Between an air piston and the steel wedge that it drives, a rod has to carry the push and guide both. It slides 13 mm in all through a greased, hard-anodised bore, 14 mm in diameter and 17 mm long, with outside air at both ends. Taking the floor of the piston's 14 mm socket, 3 mm deep, as datum, the wedge's rear face lies 33.5 mm ahead; that face is 11 mm high and has an 8 mm centring bore, 3.5 mm deep. An M5 screw on the axis runs from the piston into the wedge and clamps the three with 5 kN, while the piston adds up to 1.1 kN. We need 300 a year.

A plain round piece with a hole through it belongs on a lathe: turned and drilled from bar, parted off and faced to length. Stainless 303 cuts freely and does not rust in an open bearing. With outside air on both sides, the rod needs no seal and so no seal groove.

The diameter is 13.94 mm, which gives 0.06 mm of play in the 14 mm bore before the anodising takes its share. The same diameter enters the piston's socket, so there is no step at that end. At the other, a 7.98 mm pilot, 3 mm long, centres the wedge and stops short of its bore's floor, so the shoulder takes the load.

The 5.3 mm hole clears the screw and leaves 1.3 mm of wall in the pilot. The shoulder touches about 60 mm² of the narrow wedge: 5,000/60 = 83 MPa from the screw, which 303 stands. All outer edges have 0.3 mm chamfers.

The part in build123d (millimetres):

```python
"""Piston rod."""

from build123d import *

SMALL_LEAD = 0.3
PILOT_PLAY = 0.02
OVERTRAVEL = 1
SPIGOT_L = 4
PISTON_FROM = SPIGOT_L + OVERTRAVEL
PISTON_T = 11
ROD_D, ROD_PLAY, ROD_BORE, ROD_SOCKET, ROD_PILOT_D, ROD_PILOT_L = 14, 0.06, 5.3, 3, 8, 3  # both sides of the rod's bearing are at the outside pressure: it needs no seal
WEDGE_Y = 46.5
ROD_FROM = PISTON_FROM + PISTON_T - ROD_SOCKET
ROD_L = WEDGE_Y - ROD_FROM
UP = (Align.CENTER, Align.CENTER, Align.MIN)

with BuildPart() as rod:
    Cylinder((ROD_D - ROD_PLAY) / 2, ROD_L, align=UP)
    Cylinder((ROD_PILOT_D - PILOT_PLAY) / 2, ROD_L + ROD_PILOT_L, align=UP)
    ends = rod.edges().filter_by(GeomType.CIRCLE).group_by(Axis.Z)
    chamfer([ends[0][0], ends[1].sort_by(SortBy.RADIUS)[-1], ends[2][0]], SMALL_LEAD)
    Hole(ROD_BORE / 2)

result = rod.part
```
